The latch of a drop-out fuse needs a cover that catches the tube, sheds rain and ice from the contact, and opens when a lineman pushes it up from below. It turns on a shouldered pin across a fixed bracket, 5 mm thick from its head and 4 mm through the cover's far wall. From that pin's axis, the bracket's lugs are 30 mm across and reach 6 mm behind and 18 mm above, and its arm's top lies 3 mm below. The tube's nose is 14 mm wide and 4.5 mm thick; when shut, its outer face stands 32.3 mm in front and its top 2 mm above the axis. Contact leaves, 26 mm wide, hang between lugs and nose. The nose arrives from the front, presses outward with 60 N, and must be held by a 4 mm overlap. A return spring pushes up 17 mm behind the pin, 8.4 mm above it and 4 mm off the middle, towards the pin's head. The stick may shove with 100 N against the open stop. Make 20,000 a year.

A thin shell with a catch inside calls for investment casting; in brass it needs no paint. Side walls are 3 mm, and the pin holes are drilled in line.

The tongue's face meets the nose from 2 mm below to 2 mm above the pin's level, so the 60 N passes through the pin and cannot lift the hood. In front it slopes into a ramp that the arriving nose climbs. A 12 mm wide tooth stands 1.5 mm behind the nose and takes a slam.

The beak reaches 86.5 mm from the pin and widens to 48 mm, which guides the nose in and gives the stick a long lever. Ledges behind the lugs stop the hood when shut. The heel, 35 mm behind the pin, meets the arm at 14° of lift, when the tongue is 3.9 mm clear of the nose.

The model, in build123d:

```python
"""Hood."""

from math import cos, radians, sin
from build123d import *

SMALL_BLEND = 0.6
HOOD_X, PIN_RISE, LUG_BACK, LUG_T = 72.5, 3, 6, 3.5
HOOD_W, HOOD_WALL, HOOD_LIFT, HEEL_X = 37, 3, 14, -35
HEEL_Z = (-HEEL_X * sin(radians(HOOD_LIFT)) - PIN_RISE) / cos(radians(HOOD_LIFT))
HOOD_RIM = ((HEEL_X, HEEL_Z), (-16, 4.5), (-16, -10.5), (30, -10.5))
BEAK_RIM = (HOOD_RIM[-1], (62, -6.5), (86.5, 5))
HOOD_PEAK = ((21, -10.5), (17, -3), (11.5, 24.5), (0, 38.5), (-4.5, 38.5), (-29, 8.5), (HEEL_X, 8.5))
HOOD_ROOM = ((17, -14), (14, -3), (8.5, 23.5), (-2.2, 36), (-32, 0), (-32, -14))
BEAK_ROWS = ((4, 32.5, 17, 4.2), (13, 23.5, 17, 4.2), (23, 15.5, 16.2, 4), (33, 10, 15.5, 3.4), (44, 7, 15.5, 3),
             (58, 7.2, 17.5, 3), (72, 9.8, 20.5, 3), (86.5, 14.5, 24, 3.1))  # x, roof, half width, roof thickness
BEAK_SHOULDER = 10
TONGUE_W, TONGUE_RAMP, LATCH = 7, 27, 4  # catch and its overlap
STOP_W, STOP_T, STOP_DROP, OVERTRAVEL = 12, 5.5, 8, 1.5  # the tooth behind the nose saves the leaves when the tube is slammed shut
LEDGE_T, LEDGE_Z, SEAT_X, SEAT_Y = 4, 10, (-26, -13), 4  # hood stops behind the lugs, and spring seat
HOOD_PIN = (5, 4, 8)
PIN_PLAY = 0.1
WIRE_D = 1.6
COIL_D = 8
SPRING_LEG = 18
LEG_DOWN = 1
LEG_UP = 12
NEST_Z, SEAT_Z = (SPRING_LEG * sin(radians(a)) + (COIL_D + WIRE_D) / 2 * cos(radians(a)) for a in (LEG_DOWN, LEG_UP))
HINGE_X = 105
HINGE_Z = 26.5
LEAN, OFFSET = 10, 18
PLATE_T = 4.5
PIVOT = (-53.5, 318.5)
UPPER_FACE = -25
BASE = (Align.CENTER, Align.CENTER, Align.MIN)
HANG = (Align.CENTER, Align.CENTER, Align.MAX)
CARRIER = Pos(HINGE_X, 0, HINGE_Z) * Rot(0, LEAN, 0) * Pos(OFFSET, 0, 0)
ROCKER_AT = (CARRIER * Pos(PIVOT[0], 0, PIVOT[1])).position
CATCH_X = ROCKER_AT.X + UPPER_FACE + PLATE_T - HOOD_X
STOP_X = CATCH_X - PLATE_T - OVERTRAVEL


def outline(*points):
    return Polygon(*points, align=None)


def near(shapes, x, y=0, z=0):
    return shapes.sort_by_distance((x, y, z))[0]


def beak(inward=0.0):
    """The duckbill's body; inward = 1 gives the room inside it."""
    with BuildPart(mode=Mode.PRIVATE) as part:
        for x, roof, half, thick in BEAK_ROWS:
            with BuildSketch(Plane.YZ.offset(x)) as row:
                outline(*[(y * (half - inward * HOOD_WALL), z) for y, z in
                          ((-1, -14), (1, -14), (1, roof - inward * thick), (-1, roof - inward * thick))])
                fillet(row.vertices().group_by(Axis.Y)[-1], BEAK_SHOULDER - inward * HOOD_WALL)
        loft()
    return part.part


def below_rim(half):
    with BuildPart(mode=Mode.PRIVATE) as part:
        with BuildSketch(Plane.XZ):
            with BuildLine():
                ThreePointArc(*BEAK_RIM)
                Polyline(BEAK_RIM[-1], (120, BEAK_RIM[-1][1]), (120, -40), (-70, -40), (-70, HEEL_Z), *HOOD_RIM)
            make_face()
        extrude(amount=half, both=True)
    return part.part


def hood_room():
    """The hollow under the hood, less its tongue, tooth, stop ledges and spring seat."""
    inside = HOOD_W / 2 - HOOD_WALL
    with BuildPart(mode=Mode.PRIVATE) as part:
        with BuildSketch(Plane.XZ):
            outline(*HOOD_ROOM)
        extrude(amount=inside, both=True)
        with Locations(*[(-LUG_BACK, side * inside, LEDGE_Z) for side in (1, -1)]):
            Box(LEDGE_T, 2 * LUG_T, 30, align=(Align.MAX, Align.CENTER, Align.MIN), mode=Mode.SUBTRACT)
        fillet([e for e in part.edges() if e.center().Z > 0], SMALL_BLEND)
        add(beak(1))
        with BuildSketch(Plane.XZ):
            outline((CATCH_X, -LATCH / 2), (CATCH_X + 2, -LATCH / 2), (CATCH_X + TONGUE_RAMP, 5), (CATCH_X, 20))
        extrude(amount=TONGUE_W / 2, both=True, mode=Mode.SUBTRACT)
        with BuildSketch(Plane.XZ):
            outline((STOP_X - STOP_T, -STOP_DROP), (STOP_X, -STOP_DROP), (STOP_X, 20), (STOP_X - STOP_T - 2, 20))
        extrude(amount=STOP_W / 2, both=True, mode=Mode.SUBTRACT)
        with Locations((SEAT_X[0], -SEAT_Y, SEAT_Z)):
            Box(SEAT_X[1] - SEAT_X[0], TONGUE_W, 30, align=(Align.MIN, Align.CENTER, Align.MIN), mode=Mode.SUBTRACT)
    return part.part


machined = True

with BuildPart() as part:
    with BuildSketch(Plane.XZ) as cheek:
        outline(*HOOD_PEAK, (HEEL_X, -14), (HOOD_PEAK[0][0], -14))
        fillet([near(cheek.vertices(), *p) for p in HOOD_PEAK[1:3]], 20)
        fillet([near(cheek.vertices(), *p) for p in HOOD_PEAK[3:6]], 2)
    extrude(amount=HOOD_W / 2, both=True)
    fillet([e for e in part.edges().filter_by(Axis.Y, reverse=True) if e.center().Z > -14 and e.center().X > HEEL_X], 1.2)
    add(beak())
    add(hood_room(), mode=Mode.SUBTRACT)
    add(below_rim(HOOD_W), mode=Mode.SUBTRACT)
    for side in (1, -1):  # roots of tongue and spring seat
        roots = ((CATCH_X + TONGUE_RAMP / 2, side * TONGUE_W / 2, LATCH), (sum(SEAT_X) / 2, side * TONGUE_W / 2 - SEAT_Y, 2 * SEAT_Z))
        fillet([near(part.edges(), *root) for root in roots], SMALL_BLEND)
    if machined:
        for d, align in ((HOOD_PIN[0], BASE), (HOOD_PIN[1], HANG)):
            Cylinder((d + PIN_PLAY) / 2, HOOD_W, rotation=(90, 0, 0), align=align, mode=Mode.SUBTRACT)

result = part.part
```
